In a rover's differential, an idling mitre gear balances two others. Design the shaft that carries it. z runs along the shaft from the point where the three axes meet.

- A bronze block supports the inner end: hole 8 mm, z -7.5 to 7.5.
- The gear has a 10 mm bore from z 11 to 28, and an M4 set screw at z 23.
- Two bearings, 10 x 22 x 6, fill z 31 to 43.
- A sensor magnet on an M4 x 8 stud sits against the outer bearing at z 43 and must turn with the gear.

At worst the two mating gears each press on the teeth with 950 N, at z 12 and in the same direction across the shaft. It swings 20 degrees each way, in grease, and passes on no torque except the magnet's. Two a year.

Both tooth forces push the same way, 1,900 N in all, so the gear should not overhang. The shaft runs on through it to a 7.96 mm nose in the block, ending at z -6. The block then takes about 1,900 x 25 / 37 = 1,280 N. At the step behind the nose, 11 mm out, that is 14 N m / 49.5 mm³ = 280 MPa. 420 stainless yields at about 350 even when soft.

A 13 mm collar from z 28 to 31 stands between the gear's back and the inner bearing, and carries the gear's outward thrust. The shaft stops 0.2 mm short of the outer bearing's face, so the magnet screw clamps both inner rings.

There is no keyway: the gear only has to turn the magnet, and its set screw on a flat 0.5 deep does that. All diameters are turned about one axis; the flat is milled afterwards.

The model, in CadQuery:

```python
"""Pinion shaft."""

import cadquery as cq

LEAD = 0.3  # lead-in chamfer of seats and shaft ends
SLIP = 0.04
PITCH = {2: 0.4, 2.5: 0.45, 3: 0.5, 4: 0.7, 5: 0.8}
PIVOT_BEARING = (10, 22, 6)
SHAFT_D, SHAFT_START, COLLAR_D, SHAFT_FLAT = 10, 11, 13, 0.5  # at the gears
MITRE_BACK = 28
MITRE_SCREW_Z = 23
PINION_NOSE = (8, -6)
PINION_SEAT = 31


def tap(body, size, depth):
    """A blind thread in the top face, with its core hole three pitches deeper."""
    core_depth = depth + 3 * PITCH[size]
    return body.faces(">Z").workplane(origin=(0, 0, 0)).cboreHole(size - PITCH[size], size, depth, core_depth)


def gear_end(nose_d, nose_end):
    """Half section of a shaft from its nose in the centre block to the back of its gear."""
    nose = (nose_d - SLIP) / 2
    return [(0, nose_end), (nose - LEAD, nose_end), (nose, nose_end + LEAD), (nose, SHAFT_START),
            (SHAFT_D / 2 - LEAD, SHAFT_START), (SHAFT_D / 2, SHAFT_START + LEAD), (SHAFT_D / 2, MITRE_BACK)]


PINION_END = PINION_SEAT + 2 * PIVOT_BEARING[2] - 0.2
PINION_PROFILE = [*gear_end(*PINION_NOSE), (COLLAR_D / 2, MITRE_BACK), (COLLAR_D / 2, PINION_SEAT),
                  (PIVOT_BEARING[0] / 2, PINION_SEAT), (PIVOT_BEARING[0] / 2, PINION_END - LEAD),
                  (PIVOT_BEARING[0] / 2 - LEAD, PINION_END), (0, PINION_END)]

shaft = cq.Workplane("XZ").polyline(PINION_PROFILE).close().revolve(360, (0, 0), (0, 1))

# the pinion is an idler: its screw turns only the sensor's magnet
flat = cq.Workplane("XY").box(SHAFT_D, SHAFT_D, 7).translate((0, SHAFT_D - SHAFT_FLAT, MITRE_SCREW_Z))
shaft = shaft.cut(flat)

shaft = tap(shaft, 4, 9.5)

result = shaft
```
